A grease-filled drive case on a vegetable cutter bar needs a lid. It carries no bearing. Datum: shaft axis, case rim at z = 0; millimetres.

- Rim outline: radius 43 at the axis, 16 at y = 45, 7.5 at ears (32.9, ±32.9), and a nose 60 wide to x = −72.
- The gasket is 1 thick when squeezed.
- Screw sleeves: 9 outside at the ears, 8 at (−51, ±23); their rims bear at z = 13.
- Bar flange at x = −72: M4 screws at y ±24, z 8. A felt 30 × 21, centred at y 4, z 1, needs backing.
- Inside: a rod sweeps radius 32 up to z = 9.5. A bridge reaches z = 18.2 back to x = −41, and z = 8 back to x = −56, within y ±27.
- A rod eye 20 wide on y = 4, top at z = 8, may rise 1 at most.
- Nothing above z = 26.
- Grease visible from outside.
- 100 a year, no moulds.

Grease must be visible and there is no mould, so I mill the lid from clear copolyester plate in three set-ups, the third for the holes in its end, and polish it.

Its outline follows the case. The flat part ends at z = 13, where the sleeve rims bear. Only over the rod and the bridge's arms does a dome rise to z = 21.5, with walls of 2.5 mm and a roof of 2.8 mm. The roof's inside is at z = 18.7, 0.5 mm above the bridge.

Over the bridge's feet and the rod's eye the hollow stops at z = 8.5. That face is also the land that keeps the eye down, with 0.5 mm to spare. At the nose the hollow narrows to 22 mm, so the end face backs the felt all round.

The plastic is too soft for screw loads. The M6 and M5 holes are 9 and 8 mm for steel sleeves, and the end has 5 mm holes for threaded inserts.

The part in build123d (millimetres):

```python
"""Cover."""

from math import cos, radians, sin
from build123d import *

PIN_LINE = 4  # the drive pins run this far beside the cam shaft's axis
CUT_Z = 1  # the plane in which the blades meet
END_FLOAT = 0.2  # of the cam shaft, between the front bearing's outer ring and the bridge's lip
SHAFT_BEARING = (7, 22, 7)  # 627-2RS: bore, outside, width
ROD_BEARING = (25, 37, 7)  # 6805-2RS
WASHER_T = 0.5
INSERT_D, INSERT_L, INSERT_ROOM = 5, 8, 1.5  # brass heat-set inserts in the cover's end
MODULE = 1.25
PINION_TEETH, GEAR_TEETH = 14, 58
CENTRES = MODULE * (PINION_TEETH + GEAR_TEETH) / 2
LOBE_W = ROD_BEARING[2]
COLLAR_T = 1.5
FRONT_LOBE_Z = CUT_Z + COLLAR_T  # the front lobe's shoulder
FRONT_FACE_Z = FRONT_LOBE_Z + LOBE_W
OUTER_BEARING_Z = FRONT_FACE_Z + WASHER_T
ROD_T = 4
ROD_OFFSET = COLLAR_T + (LOBE_W - ROD_T) / 2  # from the cutting plane to each rod
EYE_GUIDE = ROD_OFFSET + ROD_T + 0.5  # from the cutting plane to the lands in case and cover that keep the eyes on their pins
CHAMBER_R = 40
POCKET_R = 13
WALL = 3
NECK_R = 20
BLEND_R = 6
NOSE_L = 72
NOSE_W = 60
MOUTH_W = 22
EAR_R, EAR_AT, EAR_ANGLE = 7.5, 46.5, 45
NOSE_HOLE_Y, NOSE_SCREW_X, NOSE_DOWEL_X = 23, -51, -39
EARS = [(EAR_AT * cos(radians(EAR_ANGLE)), side * EAR_AT * sin(radians(EAR_ANGLE))) for side in (1, -1)]
BRIDGE_SCREWS, BRIDGE_DOWELS = ([(x, side * NOSE_HOLE_Y) for side in (1, -1)] for x in (NOSE_SCREW_X, NOSE_DOWEL_X))
BRIDGE_LIP_T = 1
BRIDGE_UNDER_Z = OUTER_BEARING_Z + END_FLOAT
BRIDGE_TOP_Z = BRIDGE_UNDER_Z + SHAFT_BEARING[2] + BRIDGE_LIP_T
COVER_Z, DOME_Z, DOME_R, DOME_CHAMFER = 13, 21.5, 39, 2
DOME_X, STEP_X, COVER_WALL, ROOM_CORNER_R = -45, -60, 2.5, 5.5  # it steps up over the bridge's knees, and over its feet
ROOF_Z = BRIDGE_TOP_Z + 0.5
JOINT_Z = 1
EAR_SLEEVE, NOSE_SLEEVE = (9, 6.4, 12), (8, 5.4, 10)  # outside, bore, rim: steel sleeves set the gasket's squeeze and take the screws' load off the plastic
FLANGE_HOLE_Y, CASE_SCREW_Z, COVER_SCREW_Z, FLANGE_DOWEL_Z = 24, -16, 8, -7
CASE_SCREWS, COVER_END_SCREWS, FLANGE_DOWELS = ([(side * FLANGE_HOLE_Y, z) for side in (1, -1)] for z in (CASE_SCREW_Z, COVER_SCREW_Z, FLANGE_DOWEL_Z))


def corners(sketch):
    """The vertices at which the outline being drawn turns sharply."""
    def ways(vertex):
        return [edge.tangent_at(end) for edge in sketch.edges() for end in (0, 1) if (edge @ end - Vector(vertex)).length < 1e-4]
    return [v for v in sketch.vertices() if len(w := ways(v)) == 2 and w[0].cross(w[1]).length > 0.01]


def on_nose_end(places):
    """Locations on the nose's end face, from (y, z) pairs."""
    return Locations(*[Location((-NOSE_L, y, z), (0, -90, 0)) for y, z in places])


def case_outline():
    with BuildSketch() as outline:
        Circle(CHAMBER_R + WALL)
        with Locations((0, CENTRES)):
            Circle(POCKET_R + WALL)
        fillet(corners(outline), NECK_R)
        with Locations(*EARS):
            Circle(EAR_R)
        Rectangle(NOSE_L, NOSE_W, align=(Align.MAX, Align.CENTER))
        offset(amount=BLEND_R, kind=Kind.INTERSECTION)
        offset(amount=-BLEND_R)
    return outline.sketch


def channel_outline(past=0):
    """The way of the blades' tails and the rods' eyes."""
    with BuildSketch() as outline:
        with Locations((0, PIN_LINE)):
            Rectangle(NOSE_L + past, MOUTH_W, align=(Align.MAX, Align.CENTER))
    return outline.sketch


def dome_outline(inset=0, start_x=DOME_X):
    """Round over the rods, square over the bridge; inset gives its inside."""
    with BuildSketch() as outline:
        Rectangle(-start_x - inset, NOSE_W - 2 * inset, align=(Align.MAX, Align.CENTER))
        fillet(outline.vertices().group_by(Axis.X)[0], ROOM_CORNER_R + COVER_WALL - inset)
        Circle(DOME_R - inset)
        fillet(corners(outline), BLEND_R + inset)
    return outline.sketch


def room_outline(past=0):
    """The cover's hollow over the rods and the bridge's feet."""
    with BuildSketch() as outline:
        add([dome_outline(COVER_WALL, STEP_X), channel_outline(past)])
    return outline.sketch


with BuildPart() as cover:
    with BuildSketch(Plane.XY.offset(JOINT_Z)):
        add(case_outline())
    extrude(amount=COVER_Z - JOINT_Z)
    with BuildSketch(Plane.XY.offset(COVER_Z)):
        add(dome_outline())
    extrude(amount=DOME_Z - COVER_Z)
    chamfer(cover.edges().group_by(Axis.Z)[-1], DOME_CHAMFER)
    extrude(room_outline(past=1), CUT_Z + EYE_GUIDE, dir=(0, 0, 1), mode=Mode.SUBTRACT)
    extrude(dome_outline(COVER_WALL), ROOF_Z, dir=(0, 0, 1), mode=Mode.SUBTRACT)
    for places, size in ((EARS, EAR_SLEEVE), (BRIDGE_SCREWS, NOSE_SLEEVE)):
        with Locations(Pos(Z=COVER_Z)), Locations(*places):
            Hole(size[0] / 2)
    with on_nose_end(COVER_END_SCREWS):
        Hole(INSERT_D / 2, INSERT_L + INSERT_ROOM)

result = cover.part
```
